A robot's screwdriver moves up and down on an air slide. This part carries the driver's mount on the slide.

- Datum: the slide's upper dowel hole, on the centre line of its front face; heights are positive upward.
- Slide: 4 mm dowel hole at 0, and a 4 × 5 slot at −22. M4 threads, 8 deep, at ±16 mm, at heights 0 and −22. The slide's body ends at −32.
- Driver mount: clear holes for M4 at ±28.5, at −47 and −58; 4.03 mm dowel holes at ±22, at −52.5. It reaches from −40 to −64.
- Above the mount the driver's body, 40 mm wide, stands 13 mm in front of the slide's face.
- The spindle's axis is 33 mm in front of that face. Thrust 120 N, torque 4.5 N m.
- The driver must return to its place after service.
- 120 a year.

The mount hangs below the slide, so the part is a plate that bridges the two: 66 wide, 74 high and 12 thick. It is milled from aluminium in two set-ups and anodised.

The thickness comes from the driver's body, which leaves 13 mm; 1 mm stays free. The slide's screws therefore need sunk heads, in counterbores 8 mm across and 5 deep.

Below the slide the thrust acts 27 mm from the plate's middle: 120 × 27 / 1,584 = 2 MPa in bending. Strength is ample.

The mount's screws go into M4 threads through the full 12 mm. The torque of 4.5 N m puts 4.5 / 0.057 = 79 N on each side.

Two dowels locate each neighbour. Their holes are reamed through, 0.025 mm under size, so the pins stay in this plate when the driver comes off. The slide's slot takes up any error in their spacing. The mount's two holes are round and 0.03 mm over size, so the driver slips off its pins and returns to within 0.03 mm there. An m6 pin measures up to 4.012 mm, so the 44 mm between the holes must agree in plate and mount within 4.03 − 4.012 = 0.018 mm.

The bit's tip, 178 mm below these pins, can swing further: 0.03 / 44 × 178 = 0.12 mm to either side. At every fitting the driver is therefore turned clockwise against its pins, seen from the front, while the mount's screws are tightened. The tip then comes back to the same side.

The part in FreeCAD (millimetres):

```python
"""Carriage. The brief's datum lies at (0, -79, -92) here; z is up, and the front looks to -y."""

import FreeCAD as App
import Part
from FreeCAD import Vector

PIN_FIT = 0.025
CLEAR = {2: 2.4, 2.5: 2.9, 3: 3.4, 4: 4.5, 5: 5.5, 6: 6.6, 10: 11}
BRACKET_HALF = 33
CARRIAGE_Y, CARRIAGE, CARRIAGE_TOP, CARRIAGE_FOOT = -79, 12, -82, -156


def drill(shape, places, d, depth):
    """Holes that go down from places."""
    cutters = [Part.makeCylinder(d / 2, depth + 0.5, p - Vector(0, 0.5, 0), Vector(0, 1, 0)) for p in places]
    return shape.cut(cutters)


CARRIAGE_FACE = CARRIAGE_Y - CARRIAGE


def front_places(y, spots):
    """Places on a face that looks to -y, from (x, z)."""
    return [Vector(x, y, z) for x, z in spots]


def grid(xs, zs):
    return [(x, z) for x in xs for z in zs]


CARRIAGE_BOLTS, MOUNT_BOLTS = grid((-16, 16), (-92, -114)), grid((-28.5, 28.5), (-139, -150))
HEAD_DOWEL = 4
CARRIAGE_DOWELS, MOUNT_DOWELS = grid([0], (-92, -114)), grid((-22, 22), [-144.5])

part = Part.makeBox(2 * BRACKET_HALF, CARRIAGE, CARRIAGE_TOP - CARRIAGE_FOOT,
                    Vector(-BRACKET_HALF, CARRIAGE_FACE, CARRIAGE_FOOT))
part = part.makeFillet(2, [e for e in part.Edges if e.BoundBox.YLength > CARRIAGE / 2])
part = drill(part, front_places(CARRIAGE_FACE, CARRIAGE_BOLTS), CLEAR[4], CARRIAGE)
part = drill(part, front_places(CARRIAGE_FACE, CARRIAGE_BOLTS), 8, 5)
part = drill(part, front_places(CARRIAGE_FACE, MOUNT_BOLTS), 4, CARRIAGE)
part = drill(part, front_places(CARRIAGE_FACE, CARRIAGE_DOWELS + MOUNT_DOWELS), HEAD_DOWEL - PIN_FIT, CARRIAGE)

result = part
Part.show(result)
```
